- Two lift chains and a sensor cable run over the head of a forklift's ram. If they go slack, they must not leave their grooves.
- Datum: the common axle of the wheels, along y; z up; the ram's middle at y 0.
- Chain sheaves: centred at y ±58, 36 mm wide, flanges 108 mm in diameter. The chain is 12 mm deep, on an 88 mm tread.
- Cable pulley: y 78 to 96, flange 114 mm; 8 mm cable on a 92 mm tread.
- Chains and cable leave straight down, front and rear.
- The ram head's flat top is 62 mm above the axle, with M6 threads at y ±22.
- Fixed crossbars stand 72 mm behind the axle; fork hooks pass 93 mm ahead of it.
- Load: a slack chain's slap.
- 40 a year.

A chain can only leave its groove by rising over the 10 mm flange. So the guard has to stand closer to the chain than that, without touching it.

A folded cover does this over the top of the wheels and down their front and rear. It rests on the ram head, 62 mm above the axle, and the chain's outside is at 56 mm, so 6 mm remain. The cable has 8 mm of room and would need 11 to climb out.

A slack chain bows out where it runs onto its wheel, at the height of the axle. So the two legs reach 70 mm below the head's top, 8 mm past the axle. Their insides stand 62 mm from it, front and rear, so 6 mm remain to the chain and 8 mm to the cable there too. Legs of 32 mm would end 30 mm above the axle and leave 13 mm to the chain, 3 mm more than the flange's 10. In the corners between top and legs the room grows to 30 mm, but there chain and cable are held in their grooves on either side.

It is 3 mm S235, laser-cut with two bends of 3 mm inside radius. At 130 mm overall it clears the crossbars by 7 mm. It runs from y -80 to 100, off centre, because the cable pulley sits on one side only. Two 6.6 mm holes take the screws.

The model, in CadQuery:

```python
"""Sheave guard. Keeps chains and cable in their grooves. z = 0 is the ram head's top, 62 mm above the axle."""

import cadquery as cq

CLEAR = {3: 3.4, 4: 4.5, 5: 5.5, 6: 6.6, 8: 9, 10: 11, 12: 13.5, 16: 17.5}
SHEET = 3
GUARD_SCREWS = [(0, -22), (0, 22)]

# The legs pass the axle, where a slack chain bows out
guard = (
    cq.Workplane("XZ", origin=(0, 100, 0))
    .moveTo(65, -70)
    .lineTo(65, -SHEET)
    .tangentArcPoint((-2 * SHEET, 2 * SHEET))
    .lineTo(-65 + 2 * SHEET, SHEET)
    .tangentArcPoint((-2 * SHEET, -2 * SHEET))
    .lineTo(-65, -70)
    .lineTo(-65 + SHEET, -70)
    .lineTo(-65 + SHEET, -SHEET)
    .tangentArcPoint((SHEET, SHEET))
    .lineTo(65 - 2 * SHEET, 0)
    .tangentArcPoint((SHEET, -SHEET))
    .lineTo(65 - SHEET, -70)
    .close()
    .extrude(180)
)

guard = (
    guard.faces(">Z")
    .workplane(origin=(0, 0, SHEET))
    .pushPoints(GUARD_SCREWS)
    .hole(CLEAR[6], SHEET)
)

result = guard
```
